This bulkhead takes the pull that shuts an ocean glider's hull, and carries the drive of a sliding battery. Datum: aft face, hull axis; (port, up), mm.

- An 8 mm rod on the axis pulls forward with 2 kN.
- Posts behind, up to 11.6 across: (±55,55), (±75,-28), M6. The lower ones take up to 663 N each, and stand in plastic sleeves 17 across that reach the plate. The upper two carry guides with 7 mm pilots, which must stay parallel.
- Hull bore: 184.
- Drive block behind, 42 square, at (0,56): M3 on a 31 square; a 10 mm screw passes.
- Sensors, M8x1: (60,30); (-32,48), seated 20 behind.
- M4 tray screws (±52,4); M6 ballast screws (±79,13), (±79,-11).
- 10 mm conduit (30,76); cables at (16,84).
- Three 6 mm runners at the rim: top and 30° either side of bottom; 3 mm pins at radius 80.
- 30 a year.

Bending between the rod and the posts governs. A lower post's 663 N acts 67 mm from the central boss: 44 N m. A 30 mm strip of plain 5 mm plate would see 355 MPa and dish, tilting the guides. A rib 6 mm wide and 20 high, with the plate under it, has 6 × 25² / 6 = 625 mm³ and sees 71 MPa. So one rib runs from the 26 mm boss toward each post, and stops short of it to clear the post's end, or the sleeve round a lower one.

The plate is 178 mm across, 3 mm clear of the hull all round. It is milled from a turned 7075-T6 disc: windows first, while the disc is solid, then the ribs. Inner corners of 8.5 mm radius suit a stout cutter. The windows save weight where no load passes.

The guides' holes are reamed to 7 mm. A second boss, as high as the ribs, seats the sensor 20 mm back. Notches in the rim take the runners and cables.

CAD program (FreeCAD, mm):

```python
"""Tie plate."""

import FreeCAD as App
import Part
from FreeCAD import Vector
from math import cos, radians, sin

RING_BORE = 184
POSTS = [(-55, 55), (55, 55), (-75, -28), (75, -28)]
PLATE_T = 5
BULKHEAD_D = 178
TIE_RIB, TIE_RIB_W, TIE_BOSS, TIE_BLEND = 20, 6, 26, 8.5  # ribs carry the tie rod's 2 kN to the posts, and keep the pitch drive in line
RUNNERS = (0, 150, 210)
RUNNER_T = 6
RUNNER_TONGUE = 7
RUNNER_R = RING_BORE / 2 - 0.2
RUNNER_SCREW_R = 80
MAIN_TRAY_Z = 16
TAB_Y = 52
TAB_SCREW = 12
CONDUIT = (30, 76)
CONDUIT_D = 10
BALLAST_Y = 79
BALLAST_Z = 1
BALLAST_SCREWS = (-12, 12)
BALLAST_SPOTS = [(y, BALLAST_Z + z) for y in (BALLAST_Y, -BALLAST_Y) for z in BALLAST_SCREWS]
SCREW_Z = 56
PILOT_D = (7, 9)
NEMA_17 = [(y, z) for y in (-15.5, 15.5) for z in (-15.5, 15.5)]
PITCH_POT = (-32, 48)
LIMIT = (60, 30)
POT_BOSS = 14
CLEAR = {3: 3.4, 6: 6.6, 8: 8.4}


def rod(d, z0, z1, at=(0, 0)):
    return Part.makeCylinder(d / 2, z1 - z0, Vector(at[0], at[1], z0))


def slot(start, end, width, z0, z1):
    """A round-ended bar between two end centres."""
    p, q = Vector(start[0], start[1], z0), Vector(end[0], end[1], z0)
    out = (q - p) * (width / 2 / (q - p).Length)
    side = Vector(-out.y, out.x, 0)
    outline = [
        Part.LineSegment(p - side, q - side),
        Part.Arc(q - side, q + out, q + side),
        Part.LineSegment(q + side, p + side),
        Part.Arc(p + side, p - out, p - side),
    ]
    face = Part.Face(Part.Wire([g.toShape() for g in outline]))
    return face.extrude(Vector(0, 0, z1 - z0))


def ray(angle):
    """Outward from the hull's axis, so many degrees from the top toward starboard."""
    return Vector(-sin(radians(angle)), cos(radians(angle)), 0)


COVER_HOLES = [(y, MAIN_TRAY_Z - TAB_SCREW) for y in (-TAB_Y, TAB_Y)]
LEAD_WAY, TIE_WINDOWS = (16, 84), [(40, (23, -40)), (22, (35, 8)), (20, (57, -48))]
RUNNER_SCREWS = [tuple(ray(a) * RUNNER_SCREW_R)[:2] for a in RUNNERS]


def runner_notches(floor=RUNNER_R - RUNNER_TONGUE):
    width = RUNNER_T + 7
    notch = Part.makeBox(width, 25, PLATE_T + 2, Vector(-width / 2, floor, -1))
    corners = [e for e in notch.Edges if e.BoundBox.ZLength > PLATE_T]
    notch = notch.makeFillet(3.5, corners)
    return [notch.rotated(Vector(0, 0, 0), Vector(0, 0, 1), a) for a in RUNNERS]


def tie_plate_cuts():
    cuts = runner_notches()
    cuts.append(slot(LEAD_WAY, (LEAD_WAY[0] + 2, LEAD_WAY[1] + 8), 12, -1, PLATE_T + 1))
    for d, (y, z) in TIE_WINDOWS:
        cuts += [rod(d, -1, PLATE_T + 1, at) for at in ((y, z), (-y, z))]
    cuts.append(slot((-17, -73), (17, -73), 16, -1, PLATE_T + 1))
    return cuts


def tie_ribs():
    """A rib toward each post, the tie rod's boss and the potentiometer's."""
    pot, post = Vector(*PITCH_POT, 0), Vector(*POSTS[0], 0)
    foot = post * (pot.dot(post) / post.dot(post))
    # drawn oversize by the blend, then shrunk back to round the inner corners
    grow = 2 * TIE_BLEND
    boss = rod(TIE_BOSS + grow, -TIE_RIB, 0)
    bars = []
    for spot, short in zip(POSTS, (10, 10, 12, 12)):
        post = Vector(*spot, 0)
        bars.append(slot((0, 0), post * (1 - short / post.Length), TIE_RIB_W + grow, -TIE_RIB, 0))
    bars.append(slot(pot, pot + (foot - pot) * (2 / 3), POT_BOSS + grow, -TIE_RIB, 0))
    oversize = boss.multiFuse(bars).removeSplitter()
    top = max(oversize.Faces, key=lambda f: f.CenterOfMass.z)
    return top.makeOffset2D(-TIE_BLEND).extrude(Vector(0, 0, -TIE_RIB))


TIE_PLATE_HOLES = [
    (4, COVER_HOLES),
    (PILOT_D[0], POSTS[:2]),
    (8, [LIMIT]),
    (CLEAR[6], POSTS[2:] + BALLAST_SPOTS),
    (13, [(0, SCREW_Z)]),
    (CONDUIT_D + 0.2, [CONDUIT]),
    (CLEAR[3], [(y, SCREW_Z + z) for y, z in NEMA_17] + RUNNER_SCREWS),
]

holes = [rod(d, -1, PLATE_T + 1, p) for d, spots in TIE_PLATE_HOLES for p in spots]
holes.append(rod(CLEAR[8], -TIE_RIB - 1, PLATE_T + 1))
# M8x1 for the potentiometer, threaded 13 deep and drilled through
holes.append(rod(8, -TIE_RIB - 1, -TIE_RIB + 13, PITCH_POT))
holes.append(rod(7, -TIE_RIB - 1, PLATE_T + 1, PITCH_POT))

plate = rod(BULKHEAD_D, 0, PLATE_T)
plate = plate.cut(tie_plate_cuts())
plate = plate.fuse(tie_ribs()).removeSplitter()
plate = plate.cut(holes).removeSplitter()

result = plate
Part.show(result)
```
